A robot's wire feeder is live at welding voltage, and it stands on an earthed steel shelf 5 mm thick. Something must separate the two. The feeder weighs 3.1 kg and has a flat foot of 130 x 64 mm, with four M5 threads on a rectangle of 100 x 42 mm about its centre. The screws come from below, in insulating bushes 6.9 mm across that reach 9 mm up from the shelf's underside. Welding dust settles here, and the arm's movements shake the joint. Annual quantity: 1,000.

The pad must insulate and stay stiff under clamped screws. Rubber would settle and let them loosen, so I use phenolic laminate.

It matches the feeder's foot at 130 x 64 mm and supports all of it. At 8 mm thick it keeps foot and shelf well apart even when dust lies on the edge. The bushes pass through the 5 mm shelf and reach 4 mm into the pad, so no screw faces bare steel at the joint between them.

Four plain holes of 7.2 mm, on 100 x 42 mm, clear the bushes by 0.3 mm across the diameter. They run straight through, so either face can go up.

The blank is sawn from strip and drilled in a jig. Laser cutting would be quick, but it chars the edge, and char conducts just where the pad has to insulate.

The model, in CadQuery:

```python
"""Feeder pad."""

import cadquery as cq

BUSH = 7
FEEDER_PAD = (130, 64, 8)
FEEDER_SCREWS = (100, 42)

result = (
    cq.Workplane("XY")
    .box(*FEEDER_PAD, centered=(True, True, False))
    .faces(">Z")
    .workplane(origin=(0, 0, FEEDER_PAD[2]))
    .rarray(*FEEDER_SCREWS, 2, 2)
    .hole(BUSH + 0.2)
)
```
